This piece turns the piston's axial stroke into the radial stroke of three jaws at 120°, pulling them in as well as pushing them out. The housing's jaw-side face is z = 0, positive towards the piston, jaws closed.

- Each jaw has a recess 7 wide and 2.72 across, leaning 45°. Its outer wall passes radius 8.4 at z = 6 and runs outward with z. Two lips, 2.4 thick, leave a slit of 3.2.
- Housing: 10 mm centre bore; pockets 6.5 wide, to z = 14.3 and radius 17.3.
- Rod bush, 6 mm bore, z = 14.7 to 20.7, then an O-ring on the rod.
- Piston: 6 mm pilot bore, floor at z = 31.8; an M3 screw enters 5.1 mm.
- Cover's inner face at z = 1.4. The piece travels 4.2 mm towards it.

Thrust reaches 320 N, over millions of greased strokes. It is fitted from the cover side, rod first. We need 600 a year.

Millions of sliding strokes under load ask for a hard surface, so this is 16MnCr5: turned from bar, arms and hooks milled, case-hardened, then stem and flanks ground.

Stem and arms are one piece, so no joint lies between the rod and the hooks. Each arm is 6 wide. Its outer face leans 45° and pushes the jaw out. Behind it a groove 2.6 wide on either side leaves a T: a head 2.6 thick on a 3 mm web. The head's two shoulders pull on the jaw's lips, with 1.4 mm of overlap each.

The arms end at radius 13.5 and z = 14, 0.3 mm short of the pocket's roof. Fillets of 5.5 mm join them into a hub that stays inside the 10 mm bore.

The stem is 5.97 in diameter, with a 20° lead-in, 1.5 long, so that it doesn't cut the O-ring on the way in. Its end is tapped M3, 6.2 deep, for the piston's screw.

The model, in build123d:

```python
"""Wedge hook. Its small end lies on z = 0, which is 6 above the housing's jaw-side face with the jaws closed; z points to the piston."""

from math import cos, radians, sin, tan
from build123d import *

TAB_H = 10  # the tabs stand this far out of the guide housing
GUIDE_H = 17
STROKE = 4  # of each jaw
OVERTRAVEL = 0.2  # takes up the hook's play, so that a jaw makes its whole stroke
NECK_H = 6
POCKET_DEPTH = 14.3
BORE_DEPTH = 19.5
LEAD_L, LEAD_ANGLE = 1.5, 20  # lead-ins for the seals, to ISO 3601-2
GROOVE_W = 1.9
BUSH_L = 6
BUSH_SINK = 0.4  # clears the fillet of the wedge's stem
LAND = 0.8  # beside each groove of rod boss and piston
WEDGE_ANGLE = 45  # to the axis
WEDGE_D = 27
HOOK_LEAD = 0.5  # on the tips
WEDGE_H = 8
WEDGE_FILLET = 5.5
HOOK_R = 8.3  # outer face at the wedge's small end
HOOK_W = 6
HOOK_T = 2.6
HOOK_GROOVE = 2.6
WEB_W = 3
STEM_D = 5.97
STEM_FILLET = 0.6
STEM_TAP_DEPTH = 6.2
PISTON_H = 11.1
PILOT_DEPTH = 3.4
PITCH = {2: 0.4, 3: 0.5, 4: 0.7, 5: 0.8}
CORE = {d: round(d - p, 2) for d, p in PITCH.items()}
RUN_OUT = 2  # pitches of drilled hole under a blind thread
SEAM_Z = TAB_H + GUIDE_H
BUSH_Z = POCKET_DEPTH + BUSH_SINK
BUSH_TOP = BUSH_Z + BUSH_L
ROD_GROOVE_Z = BUSH_TOP + LAND
BOSS_TOP = ROD_GROOVE_Z + GROOVE_W + LAND
WEDGE_Z = TAB_H + NECK_H
JAW_TRAVEL = STROKE + OVERTRAVEL
PISTON_STROKE = round(JAW_TRAVEL / tan(radians(WEDGE_ANGLE)), 2)
PISTON_Z = SEAM_Z + BORE_DEPTH - PISTON_H
HUB_Z = TAB_H + BOSS_TOP + PISTON_STROKE - PISTON_Z
PILOT_TOP = HUB_Z + PILOT_DEPTH
WEDGE_TOP = PISTON_Z + PILOT_TOP - WEDGE_Z
LEAD = round(LEAD_L * tan(radians(LEAD_ANGLE)), 2)
UP = (Align.CENTER, Align.CENTER, Align.MIN)
DOWN = (Align.CENTER, Align.CENTER, Align.MAX)


def hook_plane(x, z):
    """A hook's outer face through (x, 0, z); x runs up the slope, z points into the wedge."""
    a = radians(WEDGE_ANGLE)
    return Plane((x, 0, z), x_dir=(sin(a), 0, cos(a)), z_dir=(-cos(a), 0, sin(a)))


WEDGE_HOOK = hook_plane(HOOK_R, 0)
WEDGE_OUTSIDE = [(WEDGE_D / 2, 0), (WEDGE_D / 2, WEDGE_H - HOOK_LEAD), (WEDGE_D / 2 - HOOK_LEAD, WEDGE_H),
                 (STEM_D / 2, WEDGE_H), (STEM_D / 2, WEDGE_TOP - LEAD_L), (STEM_D / 2 - LEAD, WEDGE_TOP)]


def blind_hole(d, depth):
    """A drilled hole from z = 0 down to its full depth, with a 140 degree point."""
    with BuildPart(mode=Mode.PRIVATE) as hole:
        with BuildSketch(Plane.XZ):
            Polygon((0, 0), (0, -depth - d / 2 * tan(radians(20))), (d / 2, -depth), (d / 2, 0), align=None)
        revolve(axis=Axis.Z)
    return hole.part


def tapped_hole(d, depth):
    """A blind thread from z = 0 down, with the tap drill's hole under it."""
    core = blind_hole(CORE[d], depth + RUN_OUT * PITCH[d])
    with BuildPart(mode=Mode.PRIVATE) as hole:
        add(core)
        Cylinder(d / 2, depth, align=DOWN)
    return hole.part


thread = tapped_hole(3, STEM_TAP_DEPTH)
with BuildPart() as wedge:
    with BuildSketch(Plane.XZ) as section:
        Polygon((0, 0), *WEDGE_OUTSIDE, (0, WEDGE_TOP), align=None)
        fillet(section.vertices().sort_by_distance((STEM_D / 2, WEDGE_H, 0))[0], STEM_FILLET)
    revolve(axis=Axis.Z)
    # Three arms
    with BuildSketch() as star:
        with PolarLocations(0, 3):
            Rectangle(WEDGE_D, HOOK_W, align=(Align.MIN, Align.CENTER))
        fillet(star.vertices().sort_by_distance((0, 0, 0))[:3], WEDGE_FILLET)
    extrude(amount=WEDGE_TOP, mode=Mode.INTERSECT)
    # On each arm the slanted outer face, and a groove on either side of the web
    with PolarLocations(0, 3):
        with Locations(WEDGE_HOOK):
            Box(WEDGE_D, 2 * HOOK_W, WEDGE_H, align=DOWN, mode=Mode.SUBTRACT)
            with Locations((0, (WEB_W + HOOK_W) / 2, HOOK_T), (0, -(WEB_W + HOOK_W) / 2, HOOK_T)):
                Box(WEDGE_D, HOOK_W, HOOK_GROOVE, align=UP, mode=Mode.SUBTRACT)
    with Locations((0, 0, WEDGE_TOP)):
        add(thread, mode=Mode.SUBTRACT)

result = wedge.part
```
